Needed: two a year, one for each finger of a robot's gripper, to hang a standard servo, shaft down, in front of an upright 2 mm plate. The plate has two 3.7 mm holes for 6-32 screws, 16 mm apart on a level line; the shaft must stand midway between them and at most 18 mm ahead of the plate, and the servo's ears must sit 9 mm below that line. The case is 39.8 x 19.8 mm, its top is 29.2 mm above the ears' seat, its ears have holes at 48 x 10 mm, and its shaft is 10 mm off the case's middle, toward the gripper's middle on both sides; stall torque is 0.6 N m. The finger's pad presses on a cube 42 mm from the shaft and 209 mm below the ears' seat.

The off-centre shaft would normally call for a left and a right bracket. I put a short slot at the middle of the back and a hole 18 mm to each side. Either hand then finds its two screws, and one piece does for both.

It is a U of 2 mm aluminium 5052-H32, laser cut and bent twice. The lower flange is a fork with a 40.4 mm opening, so the servo slides in from the front and its ears rest on the two tines. The opening runs 5 mm up the back, past the bend. The tines have the four ear holes. At stall the torque alone puts 12 N on each of two diagonal screws, 49 mm apart, but the grip also tips the servo: 14 N at 209 mm is 3.0 N m, or 62 N up at one ear and down at the other. The 8.8 x 2 mm strip under each ear is bent most where it has turned up into the back, beside the opening. A single front screw pulls 20.5 mm ahead of the middle of that sheet and stresses it to about 217 MPa, over the 190 MPa at which 5052-H32 yields. So all four screws must go in: the load then acts 15.5 mm ahead and makes about 164 MPa at most, as two screws in an ear also keep the tine from tilting.

The shaft stands 16.5 mm ahead of the plate. That leaves 4.6 mm between back and case, enough for a nut and a screw end of 3.9 mm. The upper flange stiffens the back and passes 0.8 mm above the case.

The part in CadQuery (millimetres):

```python
"""Servo bracket."""

import cadquery as cq

RIGHT, LEFT = -1, 1
SIDES = (RIGHT, LEFT)
LARGE_HOLE = 8
SMALL_HOLE = 3.7  # clears a 6-32 screw
RING = 8  # half the distance between the plate's two holes
SHEET = 2
BEND = 2  # inner radius
L_REACH = 18  # the upright plate is one leg of an angle: outer face of the other leg to the plate's holes
CARRIAGE_Z = 369
LAP_Z = CARRIAGE_Z - L_REACH + SHEET
SERVO_BRACKET_Z = 326
SERVO_BRACKET_H, SERVO_BRACKET_L, SERVO_BRACKET_LEG, SERVO_BRACKET_ROOF, SERVO_BRACKET_STEP = 34, 58, 28, 38, 22
WRIST_SCREW_Z = LAP_Z + SHEET - L_REACH
SERVO_L = 39.8
SERVO_HOLES = (48, 10)
SERVO_AXIS = 9.9
SERVO_MIDDLE = SERVO_AXIS - SERVO_L / 2
SERVO_OFF = 16.5  # back of the bracket to the servo's shaft


def u_channel(length, span, leg):
    outside = (
        cq.Workplane("XY")
        .box(length, span, leg, centered=(True, True, False))
        .edges("|X and <Z")
        .fillet(BEND + SHEET)
    )
    inside = (
        cq.Workplane("XY", origin=(0, 0, SHEET))
        .box(length, span - 2 * SHEET, leg, centered=(True, True, False))
        .edges("|X and <Z")
        .fillet(BEND)
    )
    return outside.cut(inside)


def make_servo_bracket():
    """Its back on z = 0; the fork that carries the servo is the flange at -Y, the roof the one at +Y.

    Y is up and Z forward; the line of the plate's two screws is at y = -6.
    """
    floor = -SERVO_BRACKET_H / 2
    bracket = u_channel(SERVO_BRACKET_L, SERVO_BRACKET_H, SERVO_BRACKET_LEG)
    beside_roof = (
        cq.Workplane("XY")
        .pushPoints([(s * (SERVO_BRACKET_L + SERVO_BRACKET_ROOF) / 4, floor + SERVO_BRACKET_STEP) for s in SIDES])
        .box((SERVO_BRACKET_L - SERVO_BRACKET_ROOF) / 2, SERVO_BRACKET_H, SERVO_BRACKET_LEG, centered=(True, False, False))
    )
    servo_gap = (
        cq.Workplane("XY", origin=(0, floor, 0))
        .box(SERVO_L + 0.6, BEND + SHEET + 1, SERVO_BRACKET_LEG, centered=(True, False, False))
    )
    fork_holes = (
        cq.Workplane("XZ", origin=(0, floor, 0))
        .center(0, SERVO_OFF)
        .rarray(*SERVO_HOLES, 2, 2)
        .circle(SMALL_HOLE / 2)
        .extrude(-SHEET)
    )
    bracket = bracket.cut(beside_roof).cut(servo_gap).cut(fork_holes)

    screw = floor + WRIST_SCREW_Z - SERVO_BRACKET_Z
    # the upright plate's two screws lie astride the servo's shaft: one in the slot, one in the hole on the shaft's side
    plate_holes = (
        cq.Workplane("XY", origin=(0, screw, 0))
        .slot2D(-2 * (SERVO_MIDDLE + RING) + SMALL_HOLE, SMALL_HOLE)
        .extrude(SHEET)
        .pushPoints([(s * (RING - SERVO_MIDDLE), 0) for s in SIDES])
        .circle(SMALL_HOLE / 2)
        .extrude(SHEET)
    )
    large_hole = cq.Workplane("XY", origin=(0, screw + RING + 1, 0)).circle(LARGE_HOLE / 2).extrude(SHEET)
    return bracket.cut(plate_holes).cut(large_hole)


result = make_servo_bracket()
```
